- Task: hold the nose of a suction blower in the wall of its duct, keep its hum out of the body, and seal suction side from exhaust side.
- Zero: the front face of the blower's nose; plus runs toward the dust bin.
- Nose: 26 mm across and 6 mm long, then a 40 mm body. Its inlet is 22 mm.
- Duct wall: about 2 mm thick, outer face at 2.3 mm, with a round seat of 30.7 mm that a lid closes from above.
- Bin: a flat wall at 6.3 mm. Between it and this piece goes a foam ring, 36 mm outside, 24 mm inside and 4 mm thick, which should be squeezed by about a third.
- Blower: 0.15 kg, 80,000 rpm, 25 kPa of suction; warm, dry air.
- No tools or glue to fit it to the blower.
- 200,000 a year.

A soft sleeve can do all three tasks at once, so I mould one from TPE. It needs to be elastic enough to stretch over the nose, and to damp.

Its bore is 25.4 mm, 0.6 under the nose, so it grips without glue. At the nose's front face the bore steps down to 22 mm. That shoulder sets how far the sleeve goes on, and matches the inlet, so nothing throttles the air.

Outside it measures 31 mm. The duct's wall lies just ahead of the nose, and its seat squeezes the sleeve to 30.7 mm. This seals the joint and keeps the blower off hard plastic.

A flange of 36 mm starts at 2.3 mm, against the outside of the duct's wall, and is 1.2 mm thick. It stops the sleeve from sliding inward and backs the whole foam ring. With its face at 3.5 mm, 2.8 mm remain for the 4 mm foam.

CAD program (build123d, mm):

```python
"""Inlet mount."""

import math
from functools import cache
from build123d import *

SHEET = 2.3
DRAFT = 0.6
INLET_GASKET = (24, 36)
INLET_FACE = 3.5
MOUNT_D = 31


def peg(d, z0, z1, draft=DRAFT, at=(0, 0)):
    """A round pin, d across at its free end z1 and drafted toward its root z0."""
    height, plane = abs(z1 - z0), Plane((*at[:2], z0), x_dir=(1, 0, 0), z_dir=(0, 0, z1 - z0))
    return Solid.make_cone(d / 2 + height * math.tan(math.radians(draft)), d / 2, height, plane) if draft else Solid.make_cylinder(d / 2, height, plane)


class Boss(BasePartObject):
    """A round boss, d across at its free end z1."""

    def __init__(self, d, z0, z1, draft=DRAFT, mode=Mode.ADD):
        super().__init__(peg(d, z0, z1, draft), mode=mode)


class Bore(Boss):
    """A cored hole, its mouth at z0."""

    def __init__(self, d, z0, z1, draft=0):
        super().__init__(d, z0, z1, draft, Mode.SUBTRACT)


@cache
def make_inlet_mount():
    """Holds the blower's nose and carries the gasket for the bin; z runs toward the bin."""
    with BuildPart() as mount:
        Boss(MOUNT_D, -6, INLET_FACE, 0)
        Boss(INLET_GASKET[1], SHEET, INLET_FACE, 0)
        Bore(25.4, -6, 0)
        Bore(22, 0, INLET_FACE)
    return mount.part


result = make_inlet_mount()
```
